A breaker's closing spring is charged by motor or by hand, tooth by tooth, through a ratchet wheel on the cam shaft. Fifteen strokes must give half a turn; each pawl arm swings about 15°. The spring then pulls the wheel on to its latch, at 185° from the start.

Axial datum is the shaft's 26 mm collar. In front of it lies a seat 22.03 mm across and 14 mm long, with a 6 mm key standing 2.5 mm proud. The motor's pawl and a holding pawl run at 0.4 to 6.4 mm, the hand pawl at 7.7 to 13.7 mm. A pawl arm passes at 14.5 mm.

The pawls' noses reach in to 32.1 mm radius, and their bellies rest at 36 mm. Seen from the front, the wheel turns clockwise, and the motor's pawl engages 14 teeth counter-clockwise of the hand pawl, and the holding pawl 6. With the spring discharged, the key points to the right, and the holding pawl's nose stands 77.35° counter-clockwise of it.

Charging takes 23.5 N m; with shocks, reckon with 1,000 N on a tooth. Once the spring is charged and latched, neither driving pawl may push further. Life: 10,000 chargings. Quantity: 1,500 a year.

Half a turn in 15 strokes means 30 teeth of 12°, which leaves 3° of each 15° swing for the pawl to drop in. The wheel is 72 mm across. The tooth faces are radial and straight from 32 to 36 mm radius, and the gullets go down to about 30.5 mm, so the noses don't touch bottom.

Someone may go on pumping after the spring is latched, and the motor may run on. Each driving pawl therefore has one space left uncut, 15 teeth on from its first, where it idles. The land covers only the outer 5.5 mm of that pawl's side, so the other pawl still finds a tooth there.

With 1,000 N at mid-face, a tooth 3.1 mm thick and loaded over 6 mm sees about 1,000 x 2/9.8 = 200 MPa. The wheel is 42CrMo4, hardened because the noses strike the teeth at every stroke. It is turned, and its teeth are milled, the two half spaces from one side each. The keyway is broached and the 22 mm bore ground after hardening.

The model, in CadQuery:

```python
"""Ratchet wheel. On each driving pawl's half one space is left uncut: there the pawl idles, and can't force the charged spring against its latch."""

from math import atan2, cos, degrees, radians, sin
import cadquery as cq


def polar(r, angle, at=(0, 0)):
    return (at[0] + r * cos(radians(angle)), at[1] + r * sin(radians(angle)))


def bearing(a, b):
    return degrees(atan2(b[1] - a[1], b[0] - a[0]))


ROOT_R = 0.5
ROOT_LEAD = 0.6
CHARGE = (-118, 132)
CAM = (-170, 116)
CAM_W = 14
KEYED_D = 22
KEY = (6, 12, 3.5, 2.8)
TEETH = 30
TOOTH_TIP = 36
TOOTH_LAND = 1
GULLET = (28, 1.6)
IDLE_LAND = 5.5
PAWL_LEAD = 26
PAWL_LAG = 1.5
MOTOR_TOOTH = 14
STROKES = TEETH // 2
IDLE_TEETH = (MOTOR_TOOTH + STROKES, STROKES)  # under the motor's and the hand's pawl once it is charged
SMALL_CRANK = 22
HAND_CRANK_ANGLE = 75
HAND_PIN = polar(SMALL_CRANK, HAND_CRANK_ANGLE, CHARGE)
HAND_ARM = bearing(CAM, HAND_PIN)
FIRST_TOOTH = HAND_ARM - PAWL_LAG - PAWL_LEAD - 0.05


def keyed_bore():
    """The bore with a lead at each mouth, and its keyway."""
    r = KEYED_D / 2
    bore = (
        cq.Workplane("XZ")
        .polyline([
            (0, 0),
            (r + ROOT_LEAD, 0),
            (r, ROOT_LEAD),
            (r, CAM_W - ROOT_LEAD),
            (r + ROOT_LEAD, CAM_W),
            (0, CAM_W),
        ])
        .close()
        .revolve(360, (0, 0), (0, 1))
    )
    keyway = (
        cq.Workplane("XY")
        .box(r + KEY[3], KEY[0], CAM_W, centered=(False, True, False))
        .edges("|Z and >X")
        .fillet(ROOT_R)
    )
    return bore.union(keyway)


def tooth_space(k, z=0, height=CAM_W):
    """The wedge behind the k-th tooth: out along that tooth's face, the gullet, and out over the next tip."""
    a = FIRST_TOOTH + k * 360 / TEETH
    gullet, next_tip = polar(GULLET[0], a), polar(TOOTH_TIP, a + 360 / TEETH - TOOTH_LAND)
    return (
        cq.Workplane("XY", origin=(0, 0, z))
        .polyline([polar(TOOTH_TIP, a, gullet), gullet, polar(TOOTH_TIP, bearing(gullet, next_tip), gullet)])
        .close()
        .extrude(height)
        .edges(cq.selectors.NearestToPointSelector((*gullet, z + height / 2)))
        .fillet(GULLET[1])
    )


ratchet = cq.Workplane("XY").circle(TOOTH_TIP).extrude(CAM_W)
for k in range(TEETH):
    if k not in IDLE_TEETH:
        ratchet = ratchet.cut(tooth_space(k))
ratchet = ratchet.cut(keyed_bore())

for k, z, floor in zip(IDLE_TEETH, (IDLE_LAND, 0), ("<Z", ">Z")):
    half_space = tooth_space(k, z, CAM_W - IDLE_LAND).faces(floor).edges().fillet(ROOT_R)
    ratchet = ratchet.cut(half_space)

result = ratchet
```
